- Holds a 35 litre brew at up to 100 °C, unpressurised, and carries every fitting of a brew kettle.
- Heights are from the table. A bonded base fills the first 3.6 mm, its core 337 mm across.
- Lid: a 348 mm recess drops 13 mm into the mouth; its 378 mm flange rests on the rim.
- Front: two welded fittings with 21.3 mm spigots, at heights 60 and 156 mm. Their flat shoulders are 32 and 25 mm across.
- Each side: a handle bracket on four 4.2 mm rivets, 22° either side of the side axis, at heights 333 and 357 mm.
- Load: 450 N upward on each handle, 224 mm from the pot's axis.
- A strainer with a soft 350.8 mm edge slides down inside.
- Rim no higher than 423 mm, as the lid's handle stands 42 mm above it and the whole kettle may be 465 mm high; mass at most 5.5 kg.
- 10,000 a year.

The lid and strainer call for a 350 mm bore. With the rim at 420 mm the pot holds 40 litres to the brim, enough for 35 under a recessed lid.

I draw it from 1.0 mm 304, so there is no seam to clean. The blank is about 2.4 times the pot's diameter, which takes three draws and an anneal. At 1.5 mm the pot would weigh nearly 7 kg. The bottom corner is 6 mm outside, 5 mm inside, for the draw.

A 32 mm shoulder on a 176 mm radius would gap by 0.7 mm at its sides. So the wall is pressed out to a 35 mm flat round each port, 0.2 mm proud of the round wall, with a 20° ramp. All holes are pierced after drawing, which would stretch them. The ports get 21.5 mm, 0.2 over the spigots.

The rim curls outward into a 7 mm bead, 369 mm across. It stiffens the mouth and turns the cut edge out of reach.

The model, in OpenSCAD:

```openscad
// Pot.

$fn = 96;
POT_FN = 240;  // round the pot itself

POT_R = 175;  // POT_R is inside
POT_H = 420;
WALL = 1;
POT_CORNER = 6;
RIM_R = 184.5;  // the curled rim: its reach and its height
BEAD = 7;
CORE_T = 3;
CAP_T = 0.6;
DRAIN_Z = 60;
PLUG_Z = 156;
PORT_HOLE = 21.5;
LAND_D = 35;  // the wall is pressed flat round each port, for its fitting's shoulder
LAND_PROUD = 0.2;
LAND_SLOPE = 20;
OUTER_R = POT_R + WALL;
FLOOR_Z = CAP_T + CORE_T;
PORTS = [DRAIN_Z, PLUG_Z];
LAND_Y = -OUTER_R - LAND_PROUD;
HANDLE_Z = 345;
RIVET_ANGLE = 22;
RIVET_PITCH = 24;
RIVET_HOLE = 4.2;

bead_r = BEAD / 2;
lip_r = bead_r + WALL;

// Centres of the arcs in the pot's section
corner_c = [OUTER_R - POT_CORNER, FLOOR_Z + POT_CORNER];
lip_c = [POT_R + lip_r, POT_H - lip_r];
bead_c = [RIM_R - bead_r, POT_H - bead_r];

// Points of an arc about c, from angle a0 to angle a1
function arc(c, r, a0, a1) =
    let (n = ceil(abs(a1 - a0) / 7.5))
    [for (i = [0:n]) let (a = a0 + (a1 - a0) * i / n) c + r * [cos(a), sin(a)]];

// One hole through the wall, at an angle round the pot and a height
module wall_hole(d, angle, z) {
    rotate([0, 0, angle])
        translate([OUTER_R, 0, z])
            rotate([0, 90, 0])
                cylinder(d = d, h = 6 * WALL, center = true);
}

// The two ports and the eight rivet holes
module wall_holes() {
    for (z = PORTS)
        wall_hole(PORT_HOLE, -90, z);
    for (side = [0, 180], angle = [-RIVET_ANGLE, RIVET_ANGLE], dz = [-RIVET_PITCH / 2, RIVET_PITCH / 2])
        wall_hole(RIVET_HOLE, side + angle, HANDLE_Z + dz);
}

// All that lies behind a port's flat land and its ramp, taken depth under their outer side
module land(z, depth) {
    r = LAND_D / 2 - depth * tan(LAND_SLOPE / 2);
    rise = 3 * WALL;
    translate([0, LAND_Y + depth, z])
        rotate([-90, 0, 0])
            cylinder(h = rise, r1 = r, r2 = r + rise / tan(LAND_SLOPE));
}

module shell() {
    rotate_extrude($fn = POT_FN)
        polygon(concat(
            // the inside, from the middle of the floor to the end of the curl
            [[0, FLOOR_Z + WALL]],
            arc(corner_c, POT_CORNER - WALL, -90, 0),
            arc(lip_c, lip_r, 180, 90),
            arc(bead_c, bead_r, 90, -135),
            // and back along the outside
            arc(bead_c, bead_r - WALL, -135, 90),
            arc(lip_c, bead_r, 90, 180),
            arc(corner_c, POT_CORNER, 0, -90),
            [[0, FLOOR_Z]]
        ));
}

// Its skin runs in the middle of the wall, so that the lands fuse with the shell
module bore() {
    cylinder(r = POT_R + WALL / 2, h = POT_H, $fn = POT_FN);
}

module pot() {
    difference() {
        union() {
            shell();
            difference() {
                for (z = PORTS)
                    land(z, 0);
                bore();
            }
        }
        for (z = PORTS)
            land(z, WALL);
        wall_holes();
    }
}

pot();
```
